Inside a palletizing robot, two motor plates and a small cable support stand above the turntable, with belts running underneath. Ten equal posts carry them, so we need 1,000 a year.

Each post stands on a 19 mm steel plate with an M10 thread right through; nothing may come out below. What it carries has its underside 61 mm above that plate. It is held from above by an M10 screw that reaches up to 15.3 mm into the post. The motor plates have slots 11 mm wide, and they must rest on the post on both sides of the slot.

The worst case is four posts under the lift motor. Its belt pulls sideways with about 900 N in all. Fitters must be able to tighten a post with an open spanner in a crowded frame.

A post that screws in from above needs flats for the spanner, so it is turned from 17 mm hexagon bar. Free-cutting steel suits a small turned part at 1,000 a year; zinc keeps rust off.

The body is 61 mm long. Its lower end is an M10 stud of 15 mm, which stays 4 mm short of the underside of the 19 mm plate. A 7.7 mm neck under the shoulder lets the hexagon seat flat. The upper end has 20 mm of M10 thread, more than the screw needs. Across an 11 mm slot, the 17 mm hexagon still supports 3 mm on each side.

Each of four posts takes 225 N at 61 mm, or 13.7 N m. That is 27 MPa in the hexagon. Around the 10 mm hole the shoulder bears on 172 mm², with a section modulus of 462 mm³. To keep it closed right across, the stud must hold about 5.1 kN, or 110 MPa in the neck, which a tightened M10 does easily.

The model, in build123d:

```python
"""Post."""

from build123d import *

PITCH = {3: 0.5, 4: 0.7, 5: 0.8, 6: 1, 8: 1.25, 10: 1.5, 12: 1.75, 16: 2, 20: 2.5}
POST_L = 61
POST_STUD = (10, 15, 7.7, 2.5)
POST_SOCKET = (10, 20)
STANDOFF_AF = 17
Z = Vector(0, 0, 1)


def holes(d, points, depth=None, on=Plane.XY):
    with Locations(on), Locations(*points):
        Hole(d / 2, depth)


def tapped(d, points, depth, on=Plane.XY):
    """Blind threads, drilled three pitches deeper."""
    holes(d, points, depth, on)
    holes(d - PITCH[d], points, depth + 3 * PITCH[d], on)


def level(z):
    return Plane.XY.offset(z)


def steps(*lengths):
    """The half section of a stepped round body, from rows of (diameter, from z, to z)."""
    with BuildSketch(Plane.XZ) as sketch:
        for d, z0, z1 in lengths:
            with Locations((0, min(z0, z1))):
                Rectangle(d / 2, abs(z1 - z0), align=(Align.MIN, Align.MIN))
    return sketch.sketch


def rims(part, *circles):
    """The round edges about the z axis that are given as (diameter, z)."""
    return [e for e in part.edges().filter_by(GeomType.CIRCLE)
            if any(abs(2 * e.radius - d) < 0.01 and (e.arc_center - Z * z).length < 0.01 for d, z in circles)]


length = POST_L
stud = POST_STUD
socket = POST_SOCKET

d, long, neck, relief = stud
with BuildPart() as part:
    with BuildSketch():
        RegularPolygon(STANDOFF_AF / 2, 6, major_radius=False)
    extrude(amount=length)
    revolve(steps((neck, -relief, 0), (d, -long, -relief)))
    chamfer(rims(part, (d, -long)), d / 10)
    tapped(socket[0], [(0, 0)], socket[1], level(length))

result = part.part
```
